Inside the soft hand of a display figure, something firm must join the wrist to the fingers. Positions are in mm from the wrist's hinge axis, along the hand, and from its middle line.

- The wrist fork, stainless, has a base 12 wide, 12.5 from the axis.
- Four finger wires, 2 in diameter, run lengthwise at 23, 7.7, −7.7 and −22.5. They start 44 to 70 from the axis. A thumb wire starts at (30, 11) and leans out 36°. All lie on the palm face. On the other hand the thumb is on the opposite side.
- A round touch pad, 18 across, lies on the back face, centred 70 from the axis.
- The flesh is 54 wide at 38 from the axis and about 60 wide from 50 to 80. At least 2 must cover every edge.
- Staff pose the hand with up to 0.45 N m at the wrist.
- 600 a year, both hands together.

Everything here lies on two parallel faces, so a flat plate does the job. I laser cut it from 4 mm stainless 304, which welds to the fork and takes brazed wires.

It starts 12 mm wide at the fork and widens to 50 mm, which just backs the outer finger wires. It ends 80 mm from the axis, just past the touch pad's edge at 79 mm. The finger wires get at least 10 mm of plate to be brazed to, and the sloping shoulder carries the thumb's wire for over 20 mm.

The narrow end is the weak section: 450 N mm on 12 × 4² / 6 = 32 mm³ gives 14 MPa.

The outline is symmetrical, so one part serves both hands. The corners toward the fingers and along the sides have 3 mm radii, and the edges are tumbled, because a sharp edge would cut the flesh.

The model, in build123d:

```python
"""Palm plate."""

from collections import namedtuple
from build123d import *

Kit = namedtuple("Kit", "bolt length tube wall t r inside eye reach washer plate pin pin_l pin_r flange flange_t sleeve spring nested thrust")
WRIST = Kit(4, 25, 16, 1.5, 1.5, 1.5, 9, 8, 11, 1, 2, 3, 6, 8, 22, 5, 6, (8, 4.2, 0.3, 0.55), 2, (7, 4.3, 0.8))
PALM_T = 4
PALM_W = 50
PALM_END = 80
FINGER_WIRE = 2


def base_of(kit):
    """From a fork's axis to the outside of its base."""
    return kit.reach + kit.t


PALM_PLANE = Plane.XZ.offset(FINGER_WIRE / 2 - 0.03)  # the wires are brazed along its face

edge = [(WRIST.inside / 2 + WRIST.t, -base_of(WRIST)), (13, -26), (PALM_W / 2, -50), (PALM_W / 2, -PALM_END)]
with BuildPart() as plate:
    with BuildSketch(PALM_PLANE):
        Polygon(*[(-x, z) for x, z in edge], *edge[::-1], align=None)
        fillet(vertices().sort_by(Axis.Y)[:6], 3)
    extrude(amount=PALM_T)

result = plate.part
```
